The robot's lidar weighs 0.84 kg and stands on a 2 mm aluminium hatch in the roof. Its window starts right at its base, and we want that at least 10 mm above the hatch, out of standing water. Please design what goes between them.

The lidar's base is 102 across. It has three M5 threads, 12 deep, at a radius of 36 from its axis, the first one pointing to the robot's tail. M5x25 screws come up from under the hatch, through 1 mm washers. The lidar's two leads leave at its centre and pass a 16 mm hole in the hatch. A rubber bush is pushed into that hole from below and stands 6.5 above the hatch; it is 16.5 across, to be squeezed into a hole of 16, and leaves 13 for the leads. Nothing else on the hatch is within 90 of the axis. The joint is sealed with paste. Sun, rain and knocks from people's sleeves and straps; 100 a year.

A plain round block is enough, turned from 6061 bar and black anodised against the weather. Plastic would save little on a part this small and would creep under the clamped screws.

The screws settle the height. With 2 mm of hatch, a 1 mm washer and 12 mm of block, an M5x25 reaches 10 mm into the lidar's 12 mm threads. 12 also lifts the window above the 10 asked for.

The top is 102 across, like the lidar's base. The side slopes out to 108 at the foot, so the thin sheet is clamped over a slightly wider ring. The 16 mm bore lines up with the hatch's hole and squeezes the bush as that does, and its upper edge has a 1 mm chamfer where the leads leave the lidar. Three 5.5 mm holes go straight through.

The part in build123d (millimetres):

```python
"""Lidar pedestal."""

import math
from build123d import *

CLEAR = {3: 3.4, 4: 4.5, 5: 5.5, 6: 6.6, 8: 9.0}
LIDAR_FOOT_D = 102
PEDESTAL_H = 12
LIDAR_BOLT_R, LIDAR_CABLE_D = 36, 16


def ring(radius, count, start=0):
    """Points evenly spaced on a circle."""
    turns = [math.radians(start + 360 * i / count) for i in range(count)]
    return [(radius * math.cos(a), radius * math.sin(a)) for a in turns]


def outline(points):
    """A sketch through (x, y) or (x, y, corner radius)."""
    with BuildSketch() as sketch:
        Polygon(*[p[:2] for p in points], align=None)
        for x, y, radius in (p for p in points if len(p) > 2):
            fillet(sketch.vertices().sort_by_distance((x, y, 0))[0], radius)
    return sketch.sketch


def top(z):
    return Plane.XY.offset(z)


def spin(profile, mode=Mode.ADD):
    """Revolves (radius, z) points about z."""
    revolve(Plane.XZ * outline(profile), Axis.Z, mode=mode)


def drill(plane, spots, d, depth, mode=Mode.SUBTRACT):
    with Locations(*[plane.location * Pos(*spot) for spot in spots]):
        Cylinder(d / 2, depth, align=(Align.CENTER, Align.CENTER, Align.MAX), mode=mode)


r, bore = LIDAR_FOOT_D / 2, LIDAR_CABLE_D / 2
with BuildPart() as part:
    spin([(bore, 0), (r + 3, 0), (r + 3, 3), (r, PEDESTAL_H), (bore + 1, PEDESTAL_H), (bore, PEDESTAL_H - 1)])
    drill(top(PEDESTAL_H), ring(LIDAR_BOLT_R, 3, 90), CLEAR[5], PEDESTAL_H)

result = part.part
```
